- Two of these hold a 3.3 kg battery pack down in an outdoor rover that bumps over rough ground.
- Datum: the tray's top face, on the pack's centre line. The pack is 150 mm across, and its top must be held at 73 mm, which squeezes a foam pad under it.
- M5 studs stand at 91 mm to either side and reach 10.5 mm above the tray.
- The pad pushes up with about 400 N; a 3 g bounce adds 97 N. One of these takes half, about 250 N.
- Other equipment starts 102 mm from the centre line, and a beam hangs 14 mm above the pack.
- It comes off whenever the pack is changed. The hull is dry inside.
- 80 a year.

A webbing strap would creep under a steady 200 N and let the foam relax. A bent metal hat keeps the 73 mm fixed: its feet land on the tray, so the nuts can be done up hard without crushing the pack.

It is 5052-H32 sheet, 25 wide and 2 thick, laser-cut and bent four times at 2.5 inside radius. The inside is 151 wide, 0.5 clear of the pack on each side.

The feet settle the thickness. Each leg pulls 125 N at 10.5 mm from the nut's edge: 125 x 10.5 / 16.7 = 79 MPa. In 1 mm sheet it would be four times that and the foot would yield. The feet end at 100, inside the 102 allowed, with 5.5 holes at 91. The top adds only 2 mm above the pack. Tumbling takes the sharp edges off.

CAD program (OpenSCAD, mm):

```openscad
// Battery strap.

$fn = 96;
eps = 0.01;

THIN = 2;
THIN_R = 2.5;
BATTERY_L = 150;
BATTERY_H = 70;
PAD_GAP = 3;
TRAY_L = 200;
STRAP_W = 25;
STUD_REACH = 91;
STRAP_HALF = BATTERY_L / 2 + 0.5;
STRAP_H = PAD_GAP + BATTERY_H;
STRAP_LINE = [
    [-TRAY_L / 2, 0], [-STRAP_HALF, 0], [-STRAP_HALF, STRAP_H],
    [STRAP_HALF, STRAP_H], [STRAP_HALF, 0], [TRAY_L / 2, 0]
];
CLEAR_M5 = 5.5;

function left(way) = [-sin(way), cos(way)];

// One face of the sheet, at a distance to the left of the line, with an arc at each bend.
function sheet_face(line, distance, thickness, radius) =
    let (
        last = len(line) - 1,
        steps = $fn / 4,
        ways = [for (i = [0 : last - 1])
            atan2(line[i + 1].y - line[i].y, line[i + 1].x - line[i].x)]
    )
    [
        line[0] + distance * left(ways[0]),
        for (i = [1 : last - 1])
            let (
                a = left(ways[i - 1]),
                b = left(ways[i]),
                turn = ways[i] - ways[i - 1],
                reach = turn > 0 ? radius + thickness : -radius,
                centre = line[i] + (a + b) * reach / (1 + a * b)
            )
            for (j = [0 : steps])
                centre + (distance - reach) * left(ways[i - 1] + turn * j / steps),
        line[last] + distance * left(ways[last - 1])
    ];

// A sheet that lies to the left of a line, bent to an inside radius at each corner.
module folded_section(line, thickness, radius) {
    near = sheet_face(line, 0, thickness, radius);
    far = sheet_face(line, thickness, thickness, radius);
    polygon(concat(near, [for (i = [len(far) - 1 : -1 : 0]) far[i]]));
}

module strap() {
    difference() {
        rotate([90, 0, 0])
            linear_extrude(STRAP_W, center = true)
                folded_section(STRAP_LINE, THIN, THIN_R);
        for (x = [-STUD_REACH, STUD_REACH])
            translate([x, 0, -eps])
                cylinder(d = CLEAR_M5, h = THIN + 2 * eps);
    }
}

strap();
```
